Needed: a hard end to the outward travel of an electric levelling leg, in case its limit switch fails. Three legs a robot make 30 a year.

- Inside the leg a nut pushes a 30 mm rod out through a guide bush. The leg's bore is 36 mm.
- With the leg fully in, the nut's upper face is 517 mm below the bush's lower face. The travel must end after 300 mm.
- The nut's upper face is 31.6 mm across, inside a 0.5 mm chamfer, and the rod rises from it.
- At its peak the drive pushes with 1,000 N.
- The part may travel with the rod, but must not rub on the leg's bore or rattle.
- It is sealed inside the leg and never serviced.

The nut has to stop 517 − 300 = 217 mm short of the bush. A plain tube of that length round the rod does it: the nut carries it up until it meets the bush. It also keeps nut and bush at least 217 mm apart, so the rod stays well guided when it is furthest out.

The tube is 35 mm outside, 0.5 mm clear of the leg's bore all round. Its 30.2 mm bore slips over the rod and leaves a thin gap for glue, which stops it from rattling. The 2.4 mm wall overlaps the nut's narrower face by 68 mm², so 1,000 N is only 15 MPa there, and aluminium is enough.

I saw it from 6063 tube to length. The length sets the end of travel, and a few tenths either way don't matter there. Stock tube with 2.5 mm walls is first reamed 0.2 mm wider, which leaves the 2.4 mm.

CAD program (CadQuery, mm):

```python
"""Stop sleeve."""

import cadquery as cq

BELT_BOX_TOP = 47
TUBE_L = 590
COLLAR = (40, 3)
THRUST_L = 22
GUIDE_L = 23
STROKE = 300
STROKE_OUT = 20
NUT_BODY_L = 24
SLEEVE = (35, 2.4)
NUT_L = NUT_BODY_L + 10
THRUST_Z = BELT_BOX_TOP - COLLAR[1]
TUBE_TOP = BELT_BOX_TOP + TUBE_L
NUT_Z = THRUST_Z + THRUST_L + STROKE_OUT
ROD_Z = NUT_Z + NUT_L
SLEEVE_L = TUBE_TOP + COLLAR[1] - GUIDE_L - ROD_Z - (STROKE - STROKE_OUT)


def make_stop_sleeve():
    return (
        cq.Workplane("XY")
        .circle(SLEEVE[0] / 2)
        .circle(SLEEVE[0] / 2 - SLEEVE[1])
        .extrude(SLEEVE_L)
    )


result = make_stop_sleeve()
```
